This part holds the plain end of a conveyor screw's shaft. Measure from its mouth, inward. The shaft's 6 mm journal ends 9 mm deep. On it sits a sealed bearing, 6 × 13 × 5 mm, from 3 to 8 mm deep, and in front of that a felt ring 15.2 mm in diameter and 3 mm thick. Both must come out with the shaft when it is drawn.

The support behind is a printed plastic floor, 4 mm thick, with a 6.2 mm hole on the axis. Its front face lies 11.5 mm from the mouth, and only its back can be reached with a spanner. In one of the two places soil flows past in a 42 mm tube; in the other the pocket is 18.4 mm wide.

A jammed stone can push the shaft sideways with 63 N. In the place with the pocket it can also press the shaft inward with 190 N. Abrasive dust all round. Four a year.

Everything here is concentric, so I turn it from 6061 bar, with its own threaded stud at the back. One M6 nut and a large washer then hold it from the side that can be reached, and the washer spreads the load on the plastic.

The outside is 18 mm, which enters the narrow pocket and leaves the soil room in the tube. That gives 2.5 mm of wall round the 13 mm bearing seat and 1.5 mm round the 15 mm felt seat, which squeezes the felt slightly. Behind the bearing an 11 mm recess, 1.5 deep, clears the journal's end by 0.5 and still leaves a shoulder for the outer ring, which takes the 190 N.

The stud is 9.5 mm long: 4 of floor, 1.6 of washer, 3 of thin nut and 0.9 over. Its relief is 4.5 mm in diameter. The 63 N act 8 mm from its far end: 0.5 N m, or 56 MPa even if the floor gave no support.

The model, in CadQuery:

```python
"""Journal cup. z = 0 lies on its mouth; one nut holds it. The bearing slides in it, and comes out with the felt when the shaft is drawn."""

import cadquery as cq

SEAL_T = 3
JOURNAL_SEAL_D = 15
JOURNAL_RACE = (6, 13, 5)
CUP_D = 18
CUP_L = 11.5
CUP_STUD = 6
CUP_STUD_L = 9.5

CUP_RELIEF = 2

_, od, width = JOURNAL_RACE
seat, neck, end = -SEAL_T - width, CUP_STUD - 1.5, -CUP_L - CUP_STUD_L

cup = (
    cq.Workplane("XZ")
    .polyline([
        (0, seat - 1.5),
        (od / 2 - 1, seat - 1.5),
        (od / 2 - 1, seat),
        (od / 2, seat),
        (od / 2, -SEAL_T - 0.3),
        (od / 2 + 0.3, -SEAL_T),
        (JOURNAL_SEAL_D / 2, -SEAL_T),
        (JOURNAL_SEAL_D / 2, -0.3),
        (JOURNAL_SEAL_D / 2 + 0.3, 0),
        (CUP_D / 2 - 0.3, 0),
        (CUP_D / 2, -0.3),
        (CUP_D / 2, -CUP_L + 0.3),
        (CUP_D / 2 - 0.3, -CUP_L),
        (neck / 2, -CUP_L),
        (neck / 2, -CUP_L - CUP_RELIEF),
        (CUP_STUD / 2, -CUP_L - CUP_RELIEF),
        (CUP_STUD / 2, end + 0.6),
        (CUP_STUD / 2 - 0.6, end),
        (0, end),
    ])
    .close()
    .revolve(360, (0, 0, 0), (0, 1, 0))
)

result = cup
```
